The spool and both levers of a bicycle gear shifter turn about this shaft. It hangs from the roof of a die-cast aluminium housing, is fitted from above with a hand press, and clamps a stack of sleeves on which spool and levers turn. Depths are measured down from the roof's seat for the shaft's head.

- Roof: a 5 mm hole, 3.5 mm long. Above it lies a hexagonal pocket, 8.2 mm across flats and 2.3 mm deep, under a cover.
- Stack: bores of 5.1 mm from depth 3.5 to 25.1; 8 mm across at its narrowest.
- Below it, a 1.2 mm washer and an M5 locking nut 6.2 mm high, tightened to 2.5 N m from below, with no tool on the head.
- Clamp force about 2,000 N.
- Side load from a rider leaning on the lever: up to 7.2 N m of bending at depth 5.
- Damp and road salt.
- 60,000 a year.

A headed pin with a rolled thread is a fastener maker's job, so the shaft is cold headed from 23MnB4 bolt steel, hardened and tempered to class 10.9, and zinc plated.

The head is trimmed to a hexagon, 8 mm across flats and 1.8 mm high. It sits below the rim of its pocket, and the pocket holds it while the nut is tightened. Under the head a knurl stands 0.09 mm over the 5 mm hole, so the shaft stays in the roof during assembly.

The shank is 5 mm all the way, which slides through the 5.1 mm bores. The M5 thread starts where the stack ends, and the shaft runs 1 mm past the nut so that the locking insert is fully engaged.

Clamping puts 2,000 / 14.2 = 141 MPa in the thread. It doesn't keep the shaft from bending: the 8 mm stack with its 5.1 mm bore starts to open at 2,000 x (8² + 5.1²) / (8 x 8) = 2,800 N mm, or 2.8 N m, well short of the 7.2 N m that the rider can apply. If the 5 mm shank takes all of that, it sees 7,200 / 12.3 = 585 MPa from bending and 2,000 / 19.6 = 102 MPa from the clamping, 687 MPa together. That is too much for class 8.8, which yields at 640 MPa, but class 10.9 holds at least 900 MPa, hence the hardening.

CAD program (CadQuery, mm):

```python
"""Main shaft, head up. The roof's seat for the head, the brief's depth 0, is at z = 13 (ROOF_Z)."""

import math

import cadquery as cq

ROOF_Z = 13
SHAFT_D = 5
SHAFT_AF = 8
KNURL = 0.09  # what the knurl stands over its hole, on the diameter; drawn smooth
HUB_Z = 9.5


def turned_piece(profile):
    """A round piece from its half section (r, z)."""
    return cq.Workplane("XZ").polyline(profile).close().revolve(360, (0, 0, 0), (0, 1, 0))


SHAFT_END = -20.5
SHAFT_TOP = ROOF_Z + 1.8
SHAFT = [(0, SHAFT_END), (2, SHAFT_END), (SHAFT_D / 2, SHAFT_END + 0.5), (SHAFT_D / 2, HUB_Z), ((SHAFT_D + KNURL) / 2, HUB_Z + 0.3),
         ((SHAFT_D + KNURL) / 2, ROOF_Z), (0, ROOF_Z)]

head = (
    cq.Workplane("XY")
    .workplane(offset=ROOF_Z)
    .polygon(6, SHAFT_AF / math.cos(math.pi / 6))
    .extrude(SHAFT_TOP - ROOF_Z)
)
shaft = turned_piece(SHAFT).union(head)

result = shaft
```
